- Upper half of the clamp at the tip of a drone's arm, under the outer end of the motor's plate.
- Datum: the tube's axis, Z up, mm.
- Tube: 25.4 outside, wall only 0.7, so it is easily crushed.
- Below: a clamp half with 3.2 holes at y = ±15.5. M3 bolts come up through it to z = 8.8. The two halves stay 0.6 apart, evenly about the axis.
- Above: the motor plate's underside at z = 20, with 3.4 holes at y = ±15.5. M3 screws reach down to z = 13.9.
- Three motor leads pass over the tube, under the plate, in a slide-in grommet made for a notch 11 × 4.5 in a 6 mm wall.
- Load: half of 27 N upward, and about 9 N sideways from motor torque.
- Another clamp sets the motor's angle.
- 360 a year, outdoors, with vibration.

The loads are small, so the neighbours shape this piece. I mill it from 6061-T6, 6 mm thick to suit the grommet and 37 mm wide.

Bolts from below and screws from above share the same two lines. One 2.5 mm core hole runs right through, tapped M3 for 10 mm from below and 7 mm from above. The screw ends stay 5 mm apart, and no nuts are needed where a spanner wouldn't fit.

The half bore equals the tube's diameter, so it bears all round and doesn't pinch two lines into a 0.7 mm wall. The bolts still have to be tightened gently. Keeping them close to the tube leaves only 1.3 mm between thread and bore at the parting face, which is another reason for low torque.

The leads' notch is in the middle of the top face. It leaves a 2.8 mm crown over the tube, and I put no other hole there.

The part in FreeCAD (millimetres):

```python
"""Clamp saddle. At the tube's tip, where the motor leads come in."""

import math

import FreeCAD as App
import Part
from FreeCAD import Vector

M25 = 2.5
M3 = 3
SMALL_CORNER = 2.5
TUBE_D = 25.4
CLAMP_T = 6
CLAMP_W = 37
CLAMP_BOLT = 15.5
CLAMP_GAP = 0.6
SADDLE_H = 20
SADDLE_TAPS = (10, 7)
NOTCH = (11, 4.5)  # in the outer saddle, for the motor leads' grommet


def clamp_half(height):
    x = -CLAMP_T / 2
    y = CLAMP_W / 2
    z = CLAMP_GAP / 2
    r = TUBE_D / 2
    bore_y = math.sqrt(r**2 - z**2)
    outline = Part.makePolygon([
        Vector(x, bore_y, z),
        Vector(x, y, z),
        Vector(x, y, height),
        Vector(x, -y, height),
        Vector(x, -y, z),
        Vector(x, -bore_y, z),
    ])
    bore = Part.Arc(Vector(x, -bore_y, z), Vector(x, 0, r), Vector(x, bore_y, z))
    profile = Part.Face(Part.Wire(outline.Edges + [bore.toShape()]))
    return profile.extrude(Vector(CLAMP_T, 0, 0))


def lead_notch():
    """Twice as high as it is deep, about the saddle's top face."""
    width, depth = NOTCH
    notch = Part.makeBox(
        2 * CLAMP_T, width, 2 * depth, Vector(-CLAMP_T, -width / 2, SADDLE_H - depth)
    )
    corners = [e for e in notch.Edges if e.BoundBox.XLength > CLAMP_T]
    return notch.makeFillet(SMALL_CORNER, corners)


def tapped_saddle():
    saddle = clamp_half(SADDLE_H)
    for y in (-CLAMP_BOLT, CLAMP_BOLT):
        # the core hole of M3
        saddle = saddle.cut(Part.makeCylinder(M25 / 2, SADDLE_H, Vector(0, y, 0)))
        saddle = saddle.cut(
            Part.makeCylinder(M3 / 2, SADDLE_TAPS[0], Vector(0, y, CLAMP_GAP / 2))
        )
        saddle = saddle.cut(
            Part.makeCylinder(M3 / 2, SADDLE_TAPS[1], Vector(0, y, SADDLE_H - SADDLE_TAPS[1]))
        )
    return saddle


result = tapped_saddle().cut(lead_notch())
Part.show(result)
```
